A control cabinet of about 80 kg hangs in front of a lift's steel frame, with a thin guard panel between them that must carry none of the weight. Four of these pieces bridge the 31 mm from the frame's face to the cabinet's lugs, through 24 mm holes in the panel, and each lug is 4 mm thick with a 9 mm hole; a fifth stands on the back of a frame beam and takes the bolt of an earth terminal. The cabinet's weight is shared by the four, about 200 N each, and 60 pieces are needed a year for dry indoor use.

What is wanted is a short, stiff post with a thread in its end. Turned S235 bar welds straight to the frame, so nothing has to be held from behind when the cabinet is hung.

- **Length:** 31 mm, the whole gap, so the lug seats on the post and not on the panel.
- **Diameter:** 20 mm leaves 2 mm all round in the panel's hole for welding and drilling errors.
- **Thread:** M8 right through. It suits the 9 mm lug hole and can be tapped from either end.

At its root, 200 N x 31 mm gives 6.2 Nm and about 8 MPa. Both rims have a 0.5 mm chamfer. The same post serves as the earth stud, which saves a separate piece.

CAD program (CadQuery, mm):

```python
"""Stand-off."""

import cadquery as cq

LEAD_IN = 0.5
STAND_OFF_D, STAND_OFF_LENGTH = 20, 31

d = STAND_OFF_D
bore = 8
length = STAND_OFF_LENGTH

result = (
    cq.Workplane("XY")
    .circle(d / 2)
    .extrude(length)
    .edges("%CIRCLE")
    .chamfer(LEAD_IN)
    .faces(">Z")
    .workplane()
    .hole(bore)
)
```
